The shoulder barrel of a small robot ends in a round opening where the cable harness turns from one joint to the next, and this part closes it against fingers and wires to IP40. The barrel's end face is 133.5 mm across with a 96 mm mouth, and has four M4 threads on a 110 mm circle at 45° to the vertical; measured outward from that face, the harness bulges to 9 mm and a bracket's screw head, 56 mm from the centre, stands 6 mm high. Service staff take it off often, it gets knocked in transport, and 600 are needed a year.

Nothing loads this cover but knocks, and at 600 a year a simple two-part mould pays, so it is moulded in ABS, which is tough and needs no paint.

It is a shallow cup, 16 mm high with a 2.5 mm wall. That leaves 13.5 mm inside at the middle, 4.5 mm more than the harness needs. The rim matches the barrel's 133.5 mm, so no step catches a sleeve. The side leans 0.4 mm over its height to leave the mould, the outer edge is rounded at 12 mm, and the end is domed by 1 mm so that it does not look sunken.

Each screw sits in a well that goes down to a 2.5 mm floor on the barrel's face. The screw therefore clamps plastic against metal and does not bend the cap, and an M4 × 8 has 5.5 mm left for thread. A boss round each well closes it off from the inside.

CAD program (FreeCAD, mm):

```python
"""Barrel cap, drawn where it sits on the robot, with z up.

The barrel's axis runs along y through x = 75, z = 335; its end face lies at y = -86, and outward is -y.
"""

import math
import FreeCAD as App
import Part
from FreeCAD import Vector

LEFT = Vector(0, 1, 0)
RIGHT = Vector(0, -1, 0)
UP = Vector(0, 0, 1)


def sin(degrees):
    return math.sin(math.radians(degrees))


def cos(degrees):
    return math.cos(math.radians(degrees))


def tan(degrees):
    return math.tan(math.radians(degrees))


def facing(way, point):
    """The placement at a point that turns the Z axis along a way."""
    return App.Placement(point, App.Rotation(UP, way))


def ring(plane, pcd, count, first=None):
    """Points on a bolt circle; the first stands half a step from the plane's x axis unless told."""
    first = 180 / count if first is None else first
    return [plane.multVec(Vector(pcd / 2 * cos(first + 360 * k / count), pcd / 2 * sin(first + 360 * k / count), 0))
            for k in range(count)]


SHOULDER_X, SHOULDER_Z = 75, 335
DRAFT = 1.5
CLEAR = {2: 2.4, 2.5: 2.9, 3: 3.4, 4: 4.5, 5: 5.5, 6: 6.6, 10: 11}
CAP_HEAD = {2: (3.8, 1.5), 2.5: (4.5, 2), 3: (5.5, 2.5), 4: (7, 3), 5: (8.5, 4), 6: (10, 5), 10: (16, 8)}  # ISO 4762: head, key
BARREL = facing(LEFT, Vector(SHOULDER_X, 0, SHOULDER_Z))
BARREL_R = 69
BARREL_END = -86
BARREL_CAP = -102
CAP_TAPS = ring(facing(LEFT, Vector(SHOULDER_X, BARREL_END, SHOULDER_Z)), 110, 4)
CAP_TAP_D = 4
COVER_WALL = 2.5


def rounded(points):
    """A face in the XZ plane through corners (u, v), or (u, v, radius) where one is rounded."""
    corners = [Vector(p[0], 0, p[1]) for p in points]
    ends, arcs = [], []
    for i, p in enumerate(points):
        corner = corners[i]
        if len(p) == 2:
            ends.append((corner, corner))
            arcs.append(None)
            continue
        radius = p[2]
        before = (corners[i - 1] - corner).normalize()
        after = (corners[(i + 1) % len(corners)] - corner).normalize()
        half = before.getAngle(after) / 2
        setback = radius / math.tan(half)
        start, end = corner + before * setback, corner + after * setback
        middle = corner + (before + after).normalize() * (radius / math.sin(half) - radius)
        ends.append((start, end))
        arcs.append(Part.Arc(start, middle, end).toShape())
    edges = []
    for i in range(len(points)):
        edges.append(Part.LineSegment(ends[i - 1][1], ends[i][0]).toShape())
        if arcs[i]:
            edges.append(arcs[i])
    return Part.Face(Part.Wire(edges))


def spun(points, at):
    """A solid of revolution about the Z axis of a placement, from corners (radius, height[, corner radius])."""
    solid = rounded(points).revolve(Vector(0, 0, 0), UP, 360)
    solid.Placement = at
    return solid


def screw_wells(spots, way, d, wall):
    """For a moulded cover over tapped holes: the bosses inside it, and the wells that take the heads."""
    well, hole = CAP_HEAD[d][0] / 2 + 0.8, CLEAR[d] / 2
    planes = [facing(way, spot) for spot in spots]
    bosses = [spun([(0, 0), (well + 1.6, 0), (well + 2.6, 30), (0, 30)], at) for at in planes]
    wells = [spun([(0, -1), (hole, -1), (hole, wall), (well, wall), (well + 1, 30), (0, 30)], at) for at in planes]
    return bosses, wells


def barrel_radius(y):
    return BARREL_R - abs(y) * tan(DRAFT)


def barrel_cap_forms():
    r = barrel_radius(BARREL_END)
    bosses, wells = screw_wells(CAP_TAPS, RIGHT, CAP_TAP_D, COVER_WALL)
    outer = spun([(0, BARREL_CAP), (r - 0.4, BARREL_CAP + 1, 12), (r, BARREL_END), (0, BARREL_END)], BARREL)
    inner = spun([(0, BARREL_CAP + COVER_WALL), (r - 0.4 - COVER_WALL, BARREL_CAP + 1 + COVER_WALL, 12 - COVER_WALL),
                  (r - COVER_WALL, BARREL_END + 1), (0, BARREL_END + 1)], BARREL)
    return outer.cut(wells), inner.cut(bosses)


outer, inner = barrel_cap_forms()
result = outer.cut(inner)
Part.show(result)
```
